- Purpose: two of these form the fork at the end of a lifting arm, from which a swinging hanger carries the user.
- All positions run from the hanger pin's axis.
- The pin is 12 mm and crosses both plates.
- The arm's flat oval tube, 55 mm high and 30 mm wide, ends 20 mm short of the axis. The plates lie against its sides.
- The hanger bolt's head, 29.6 mm across, sits between the plates.
- The hanger's cover stays level 31 mm below the axis, while the arm moves between level and 61° nose-down.
- With the whole user on one strap, one plate takes 5.1 kN at the pin, square to the arm at worst.
- Needed: 120 a year, for indoor use.

The fork has to stay clear of the cover below it and still carry a one-sided load. A nose of 24 mm radius leaves 7 mm to the cover. From there the flanks open by 3° a side and reach about 55 mm, the tube's height, at the plate's end. Even with the arm level they stay inside the 31 mm.

S355 plate of 4 mm is cut by laser. Where the tube ends, 5.1 kN × 20 mm = 102 N m acts on a section 50 mm high: 102,000 / 1,680 mm³ = 61 MPa. The pin presses on its hole with 5,100 / (12 × 4) = 106 MPa.

At 65 mm from axis to end, 45 mm overlaps the tube for welding. The 12 mm hole is reamed in line with its partner after welding, because weld heat would pull two finished holes apart.

CAD program (CadQuery, mm):

```python
"""Tip plate."""

import math
import cadquery as cq


def sin(degrees):
    return math.sin(math.radians(degrees))


def cos(degrees):
    return math.cos(math.radians(degrees))


def tan(degrees):
    return math.tan(math.radians(degrees))


UPRIGHT_W = 50
CHEEK_T = 6
CHEEK_GRIP = UPRIGHT_W + 2 * CHEEK_T + 1
PINS = {"pivot": (16, CHEEK_GRIP, 22, 12, 1.3, 23), "rear": (12, CHEEK_GRIP, 18, 9, 1.1, 18.5), "rod": (10, 22.5, 15, 8, 1, 16),
        "tip": (12, 39, 18, 9, 1.1, 18.5), "hanger": (10, 39, 15, 8, 1, 16)}
PLATE_T = 4
TIP_PLATE_L = 65
TIP_R = 24


def nose(r, flare, length):
    """A round end about the origin, whose flanks open toward +x."""
    wide = r / cos(flare) + length * tan(flare)
    x, y = -r * sin(flare), r * cos(flare)
    return (
        cq.Workplane("XY")
        .moveTo(x, y)
        .threePointArc((-r, 0), (x, -y))
        .lineTo(length, -wide)
        .lineTo(length, wide)
        .close()
    )


plate = (
    nose(TIP_R, 3, TIP_PLATE_L)
    .extrude(PLATE_T)
    .edges("|Z and >X")
    .fillet(3)
    .faces(">Z")
    .workplane(origin=(0, 0, 0))
    .hole(PINS["tip"][0])
)

result = plate
```
